Two shelves hold electrics in the back of the robot, one on each side. Make one design serve both, 300 a year.

Origin: the middle of the equipment, x across, y aft, in mm. The shelf rests on four standoffs, 10 high, with M4 threads at (±18, -5) and (±18, 81). On one side it carries a 148 long mounting rail with switchgear, from y -76 to 72, 0.8 kg in all. On the other it carries a computer on a 138 long foot, 0.5 kg. Both are fixed from above by M4 screws at (0, ±64), and nobody can reach underneath. Both leave 3 mm free above the shelf for the heads of the standoff screws, which are 2.2 high.

A wheel guard stands at y -77.5. Sideways there is room to x ±47, where leads run down. The robot crosses 5 mm sills; the air is dry.

The load is under 1 kg and sits almost over the front pair of standoffs, so a flat plate is stiff enough without flanges. I laser-cut it from 3 mm 5052-H32, which weighs about 0.12 kg.

It is 90 mm wide and runs from y -76 to 88. The front end supports the whole rail and keeps 1.5 mm from the wheel guard. The rear end reaches 7 mm past the last standoff holes.

Four 4.5 mm holes take the screws into the standoffs. At (0, ±64) there are 5.4 mm holes for clinched M4 nuts, pressed in from below, so rail or computer is fixed from above. The hole pattern is even about the y axis, so the same plate fits left and right.

The part in OpenSCAD (millimetres):

```openscad
// Equipment tray.

$fn = 96;

SIDES = [1, -1];  // left, right

BRACKET_T = 3;
CLEAR = 4.5;   // M4, ISO 273
CLINCH = 5.4;  // M4 self-clinching nut: hole
TRAY = [90, 152];
TRAY_TAIL = 12;
TRAY_SCREWS = grid(36, 86, [0, 38]);
TRAY_TAPS = [[0, -64], [0, 64]];

eps = 0.01;

function grid(dx, dy, about = [0, 0]) =
    [for (j = [-1, 1], i = SIDES) about + [i * dx / 2, j * dy / 2]];

// A box standing on a point, with rounded upright edges.
module block(size, x = 0, y = 0, z = 0, r = 0) {
    translate([x, y, z])
        linear_extrude(size[2])
            offset(r = r)
                square([size[0] - 2 * r, size[1] - 2 * r], center = true);
}

module holes(d, spots = [[0, 0]]) {
    for (p = spots)
        translate([p[0], p[1], -eps])
            cylinder(d = d, h = BRACKET_T + 2 * eps);
}

module tray() {
    difference() {
        block([TRAY[0], TRAY[1] + TRAY_TAIL, BRACKET_T], 0, TRAY_TAIL / 2, r = 5);
        holes(CLEAR, TRAY_SCREWS);
        holes(CLINCH, TRAY_TAPS);
    }
}

tray();
```
